The electronics of an arm trainer sit in an open-backed box in its column, and need a cover that a technician can take off. Sizes in mm; x from the column's middle, z from the floor.

- The box opening is 220 wide, from z = 600 to z = 1264.
- Cover flanges lie on both sides of a 250 wide opening, with M4 threads behind them at x = ±145 and z = 640, 930 and 1220.
- About 60 W of heat must leave by natural draught.
- Fingers must not reach the mains parts inside.
- The metal needs an earth connection near x = -60, z = 1100.
- Nothing may stand deeper than 5 mm behind the flanges, screw heads included.
- Twenty a year, for indoor use.

A flat plate is enough, because six screws hold it against stiff flanges. It is laser cut from 1.5 mm 5052-H32, with no bends. At 330 × 664 mm it laps the 250 mm opening by 40 mm on each side, and covers the box over its full height. The 4.5 mm holes give M4 screws some play.

For the draught there are two fields of slots, centred 80 mm from the bottom and top edges, so that cool air enters low and warm air leaves high. Each field has twelve slots of 76 × 5 mm, together about 45 cm². A slot 5 mm wide keeps fingers out. Whether this area is enough for 60 W is to be tested with the box closed.

A 4 mm hole takes a self-clinching earth stud, so the door stays earthed whatever the paint does under its screws.

CAD program (build123d, mm):

```python
"""Rear door, drawn flat: X is the brief's x, Y is the brief's z (height from the floor), and the outside face lies on the program's z = 0."""

from build123d import *

SHEET = 1.5
ROOF_Z = 1267
REAR_SCREWS_Z = (300, 640, 930, 1220)
TUBE = 40
POST_X = 145
ROOF_T = 3
POST_TOP = ROOF_Z - ROOF_T
BOX_Z = 600
EARTH_D = 4
BOND_DOOR = (-60, 1100)
CLEAR = {3: 3.4, 4: 4.5, 5: 5.5, 6: 6.6, 8: 9, 12: 12.5}


def rounded(corners):
    """A face from (x, y) or (x, y, radius) corners."""
    face = Face(Wire.make_polygon([c[:2] for c in corners]))
    for x, y, radius in (c for c in corners if len(c) == 3 and c[2]):
        face = face.fillet_2d(radius, [face.vertices().sort_by_distance((x, y, 0))[0]])
    return face if face.normal_at().Z > 0 else -face


def flat_plate(outline, thickness, bores):
    """A cut plate on z = 0; bores are (diameter, points)."""
    with BuildPart() as piece:
        with BuildSketch():
            add(outline)
            for diameter, points in bores:
                with Locations(*points):
                    Circle(diameter / 2, mode=Mode.SUBTRACT)
        extrude(amount=thickness)
    return piece.part


half = POST_X + TUBE / 2
with BuildSketch() as outline:
    add(rounded([(-half, BOX_Z, 6), (half, BOX_Z, 6), (half, POST_TOP, 6), (-half, POST_TOP, 6)]))
    with Locations((0, BOX_Z + 80), (0, POST_TOP - 80)):
        with GridLocations(90, 12, 2, 6):
            SlotOverall(76, 5, mode=Mode.SUBTRACT)

result = flat_plate(outline.sketch, SHEET, [(CLEAR[4], [(s * POST_X, z) for s in (-1, 1) for z in REAR_SCREWS_Z[1:]]), (EARTH_D, [BOND_DOOR])])
```
